- One of four posts that guide a robot's lifting frame while it rises 60 mm.
- Datum: the underside of the frame, a 12.7 mm plate. It has a 25.02 mm recess, 4 mm deep, and an 11 mm hole through the rest.
- Below, a fixed graphite-plugged bronze bush, 25.1 mm bore and 60 mm long. Its top is 2 mm under the frame when lowered and 62 mm when raised.
- The base plate lies 173 mm under the lowered frame.
- The four posts take 1.6 kN sideways when the robot brakes hard; the lifted weight goes elsewhere.
- No greasing. 1,200 needed yearly.

The post slides in bronze without grease, so it needs a hard, ground surface. Hardened 25 mm shaft bar comes with one; I only cut it to length, chamfer both ends by 1 mm and tap one.

The length follows from the raised position: 4 mm in the recess, 62 mm down to the bush, 60 mm through it and 9 mm beyond, 135 mm in all. The whole bush therefore guides the post at both ends of the stroke. Lowered, the tip still clears the base plate by 42 mm.

Each post takes 400 N. At 62 mm that is 25 N m, and over 1,534 mm³ only 16 MPa, so the bush sets the diameter rather than strength. The recess centres the post, and an M10 x 30 screw from above holds it. It reaches 21 mm into a 24 mm thread, in the softer core of the bar.

The part in CadQuery (millimetres):

```python
"""Guide post. Its top end is at z = 0, on the recess's floor, 4 mm above the frame's underside."""

import cadquery as cq

PITCH = {3: 0.5, 4: 0.7, 5: 0.8, 6: 1, 8: 1.25, 10: 1.5, 12: 1.75}  # ISO 261
GUIDE_D = 25
GUIDE_L = 135


def tap_drill(m):
    return round(m - PITCH[m] + 0.01, 1)


def tapped(body, m, depth):
    """Blind thread in the top end, drilled three pitches deeper."""
    return (
        body.faces(">Z").workplane().hole(m, depth)
        .faces(">Z").workplane().hole(tap_drill(m), depth + 3 * PITCH[m])
    )


post = (
    cq.Workplane("XY")
    .circle(GUIDE_D / 2)
    .extrude(-GUIDE_L)
    .edges("%CIRCLE")
    .chamfer(1)
)

result = tapped(post, 10, 24)
```
